A small drone sends its video at 5.8 GHz through a cloverleaf antenna: four equal loops set at 90° round a coaxial stem. You're designing the loop. At four a craft we need 200,000 a year.

Take the end of the stem's shield as z = 0, with z pointing outwards along the stem. The shield is 1.19 mm in diameter. The 0.29 mm core stands out to z = 2.4, and the 0.94 mm insulation round it ends at z = 0.3. Each loop is soldered to the shield at one end and to the core at the other, and all four must fit round the core together. A jig holds them while they are soldered.

Keep within 17 mm of the stem's axis, because a propeller turns below. The camera's boards end 9.5 mm behind z = 0. The antenna is exposed and will be knocked in crashes, and users should be able to push it back into shape.

One wavelength at 5.8 GHz is 300 / 5.8 = 51.7 mm, and the loop measures about 50 mm between its feet. Two 13 mm legs are a quarter wave each, and the bow that joins them is about a half wave.

Soft copper wire conducts and solders well, and can be pushed back after a crash. It is bent on a wire former and enamelled, except on the feet.

The wire is 0.6 mm thick. Four feet of that size round the 0.29 mm core leave 0.06 mm between neighbours, so they all fit. Each foot runs along the stem, which gives the solder a length to hold rather than a point.

One leg leaves the shield square to the stem and the other rises from the core at 40°, a quarter turn further round the stem. That gives the loop its twist. The bow's large corner has a 10 mm radius, and the loop stays within 15 mm of the axis.

The part in CadQuery (millimetres):

```python
"""Antenna lobe."""

import math
import cadquery as cq

STEM_OD = 1.19
CORE_D = 0.29
LOBE_WIRE = 0.6
LOBE_LEG = 13
LOBE_RISE = 40
LOBE_BEND, LOBE_CORNER, LOBE_ARC, LOBE_FOOT, SOLDER_GAP = 0.9, 1.2, 10, 2.6, 0.02
LOBE_LOW, LOBE_HIGH = -0.6, 2.6  # where the legs leave the shield and the core


def lobe_path():
    """The corners of a lobe's wire, from its foot on the shield to its foot on the core, and the radius at each."""
    on_shield, on_core = (STEM_OD + LOBE_WIRE) / 2 + SOLDER_GAP, (CORE_D + LOBE_WIRE) / 2 + SOLDER_GAP
    reach = on_shield + LOBE_LEG
    y = on_core + LOBE_LEG * math.cos(math.radians(LOBE_RISE))
    z = LOBE_HIGH + LOBE_LEG * math.sin(math.radians(LOBE_RISE))
    corners = [(on_shield, 0, LOBE_LOW - LOBE_FOOT), (on_shield, 0, LOBE_LOW), (reach, 0, LOBE_LOW), (reach, y, z), (0, y, z), (0, on_core, LOBE_HIGH), (0, on_core, 0.5)]
    return corners, [LOBE_BEND, LOBE_CORNER, LOBE_ARC, LOBE_CORNER, LOBE_BEND]


def rounded(corners, radii):
    """For each inner corner of a path: the start, middle and end of its arc."""
    points, arcs = [cq.Vector(c) for c in corners], []
    for before, corner, after, radius in zip(points, points[1:], points[2:], radii):
        into, out = (corner - before).normalized(), (after - corner).normalized()
        half = into.getAngle(out) / 2
        cut = radius * math.tan(half)
        arcs.append((corner - into * cut, corner + (out - into).normalized() * (radius * (1 / math.cos(half) - 1)), corner + out * cut))
    return arcs


corners, radii = lobe_path()
edges = []
last = cq.Vector(corners[0])
for start, middle, end in rounded(corners, radii):
    edges.append(cq.Edge.makeLine(last, start))
    edges.append(cq.Edge.makeThreePointArc(start, middle, end))
    last = end
edges.append(cq.Edge.makeLine(last, cq.Vector(corners[-1])))
path = cq.Wire.assembleEdges(edges)

result = (
    cq.Workplane("XY", origin=corners[0])
    .circle(LOBE_WIRE / 2)
    .sweep(path, transition="transformed")
)
```
